- Job: keep an inlet valve's ball over its seat, limit its lift to between 6 and 7 mm, and lead liquid on to the outlet valve above. 600 a year, two in each chemical pump.
- Datum: the top of the inlet seat, measured upwards in one vertical bore.
- The bore is 25 mm wide up to 3 mm, then 30.5 mm up to the outlet seat's underside at 97 mm. Parts are loaded from above.
- The ball is 19.05 mm and weighs 8 g. Closed, its top is at 13.6 mm. Both seats have a 15 mm hole.
- Two 20 mm side ports join the bore to the pump chamber. Liquid leaves the bore at 13 mm height and comes back at 83 mm.
- Flow is 40 L/min; the ball lifts up to 100 times a minute.
- Everything is wetted by hot acids, bases and pure water, 5 to 100 °C. No metal or rubber.

One turned piece does both jobs, with a pocket at each end. It is PTFE, which stands all these liquids.

The foot, 25.08 mm across and 3 mm high, is pressed into the 25 mm bore and holds the cage. At 96.7 mm long, the cage ends 0.3 mm below the outlet seat. That seat traps it without loading it, so no stack of lengths has to be exact.

The lower pocket is 20 mm wide, which leaves the ball about 0.5 mm a side. It is 20 mm deep, so its roof stops the ball after 6.4 mm. Two cross holes of 12 mm make four windows level with the lower side port. Their lower halves, 226 mm² together, stay below the middle of the lifted ball, against 177 mm² in the seat.

The upper pocket and its windows are the same, turned over, and lead from the upper port into the outlet seat. Between its end rings the cage is 23 mm across, which leaves a 3.75 mm passage all round. A 30.28 mm ring centres its top.

CAD program (build123d, mm):

```python
"""Inlet cage."""

from math import copysign
from build123d import *

PLAY, EDGE = 0.3, 0.5
SQUEEZE = 0.04  # a side: of what is pressed into a bore
CHECK_D = 30.5
LOWER_D, LOWER_Z, UPPER_D, UPPER_Z = 25, 48, 33.6, 152
SEAT_T = 7
CAGE_D, CAGE_BORE, CAGE_DEPTH, CAGE_RING = 23, 20, 20, 3
WINDOW_D, WINDOW_Z = 12, 10
INLET_CAGE_L = UPPER_Z - LOWER_Z - SEAT_T - PLAY  # seats and cages are pressed into their pockets; what stands over them only traps them
DOWN = (Align.CENTER, Align.CENTER, Align.MAX)
RIGHT = Rot(0, 90, 0)
FRONT = Rot(90, 0, 0)
OVER = Rot(0, 180, 0)


def drum(d, z0, z1, edge=EDGE):
    """Outline of a cylinder whose edge at z1 is broken."""
    return [(d / 2, z0), (d / 2, z1 - copysign(edge, z1 - z0)), (d / 2 - edge, z1)]


def section(outline, bore=0):
    """The half section between an outline and a bore, to be revolved."""
    with BuildSketch(Plane.XZ) as sketch:
        Polygon((bore / 2, outline[0][1]), *outline, (bore / 2, outline[-1][1]), align=None)
    return sketch.sketch


def drill(d, depth):
    Cylinder(d / 2, depth, align=DOWN, mode=Mode.SUBTRACT)


def cage_foot(pocket):
    return [*drum(pocket + 2 * SQUEEZE, CAGE_RING, 0)[::-1], (CAGE_D / 2, CAGE_RING)]


def ball_room(place):
    """A pocket for the ball with four windows, from a cage's end."""
    with Locations(place * OVER):
        drill(CAGE_BORE, CAGE_DEPTH)
    with Locations(*(place * Pos(0, 0, WINDOW_Z) * way for way in (RIGHT, FRONT))):
        Cylinder(WINDOW_D / 2, UPPER_D, mode=Mode.SUBTRACT)


INLET_CAGE = [*cage_foot(LOWER_D), *((r, INLET_CAGE_L - z) for r, z in cage_foot(CHECK_D - PLAY)[::-1])]

with BuildPart() as cage:  # the upper pocket leads to the outlet seat
    revolve(section(INLET_CAGE))
    ball_room(Location())
    ball_room(Pos(0, 0, INLET_CAGE_L) * OVER)

result = cage.part
```
